A toy dog hops when a spring throws its hind legs forward. The motor draws them back through 26° first, 2.5 times a second.

Datum: hip axis; distances along it are from the toy's middle plane, in mm.
- Torque on the legs: about 42 mN m forward and 64 drawn back.
- It goes round a plastic bearing boss, 13.6 across at most, that ends at 21.0 and grows from the body's wall at 24.5.
- Body peg: 2.4 across, 15 from the axis, reaching from the wall to 22.1.
- Lever peg: 2.4 across, 25.6 from the axis, from the lever's face at 20.8 to 23.0. With the legs forward it stands 60° round from the body peg; drawing back moves it 26° toward that peg, and must wind the spring.
- It is fitted by hand with the lever. Dry or lightly greased.
- Needed: 200,000 a year.

Torque must rise by only half over 26°, so the spring is soft and already wound 50° when the legs are forward.

The space between lever and wall takes about two and a half turns. With 0.9 mm wire on a 16 mm mean diameter, the rate is 206,000 × 0.9⁴/(64 × 16 × 2.74) = 48 mN m per radian, counting the legs' own bending. That gives 42 mN m at 50° and 64 at 76°. The wire then sees 32 × 64/(π × 0.9³) = 890 MPa, within reach of spring steel.

Winding tightens the coil. Its inside is 15.1 mm as fitted and loses about 0.5 mm more, so it cannot grip the 13.6 mm boss. It does lean on one side of it: the pegs bear 11.5 and 23.7 mm along the legs, so they push unequally, and the boss takes the difference, about 2 N with the legs forward and 3.4 N drawn back. A pitch of 0.95 mm keeps the turns from rubbing.

Both ends are straight legs that simply bear on the pegs, each running 2.4 mm past its peg's centre. There are no hooks to bend or to thread at assembly.

CAD program (CadQuery, mm):

```python
"""Hip spring. It lies round the left hip bearing, between a peg of the shell and a peg of the lever.

It is drawn as fitted with the legs forward, already wound 50 degrees. It must be coiled to its free shape:
852 degrees of coil between the straight legs, not the 902 drawn, at 16.9 mm mean diameter, not 16.
"""

import math
import cadquery as cq


def sin(angle):
    return math.sin(math.radians(angle))


def cos(angle):
    return math.cos(math.radians(angle))


def polar(at, reach, angle):
    return at[0] + reach * cos(angle), at[1] + reach * sin(angle)


HIP = (28, 37)
THROW, CRANK_TO_HIP, CRANK_WAY = 4, 18, 158
HOP_TURN = 50
CRANK = polar(HIP, CRANK_TO_HIP, CRANK_WAY)
HOP_PIN = polar(CRANK, THROW, HOP_TURN)
HIP_SPRING = dict(wire=0.9, radius=8, pitch=0.95, turns=2, free=50)  # whole turns; 42 mN m with the legs forward, 64 drawn back
SPRING_X, SPRING_PEG, SPRING_ARM, SPRING_ANCHOR = 23.9, 2.4, 25.6, (15, 205)  # the pegs' reach from the hip, and the fixed one's direction
LEVER_WAY = math.degrees(math.atan2(HOP_PIN[1] - HIP[1], HOP_PIN[0] - HIP[0]))


def spring_legs():
    """The hip spring's wire: where it meets the coil, how far it is wound, and the length of its fixed and its moving leg."""
    offset = HIP_SPRING["radius"] + (HIP_SPRING["wire"] + SPRING_PEG) / 2
    fixed, moving = (math.degrees(math.acos(offset / far)) for far in (SPRING_ANCHOR[0], SPRING_ARM))
    start = SPRING_ANCHOR[1] + fixed
    wound = (LEVER_WAY - moving - start) % 360 + 360 * HIP_SPRING["turns"]
    return start, wound, [far * sin(way) + SPRING_PEG for far, way in ((SPRING_ANCHOR[0], fixed), (SPRING_ARM, moving))]


def spring_path():
    """The fixed leg, the coil and the moving leg."""
    (start, wound, (fixed, moving)), pitch = spring_legs(), HIP_SPRING["pitch"]
    inward = cq.Plane((0, 0, SPRING_X), (cos(start), sin(start), 0), (0, 0, -1))
    coil = cq.Wire.makeHelix(pitch, pitch * wound / 360, HIP_SPRING["radius"], lefthand=True).moved(cq.Location(inward))
    come, go = (cq.Vector(*polar((0, 0), far, start + turn + 90), 0) for far, turn in ((fixed, 0), (moving, wound)))
    first, last = coil.startPoint(), coil.endPoint()
    return cq.Edge.makeLine(first - come, first), coil, cq.Edge.makeLine(last, last + go)


spring = cq.Workplane()
for path in spring_path():
    along = path.tangentAt(0)
    section = cq.Plane(path.startPoint(), (0, 0, 1), (along.x, along.y, 0))
    spring = spring.union(cq.Workplane(section).circle(HIP_SPRING["wire"] / 2).sweep(path, isFrenet=True))

result = spring
```
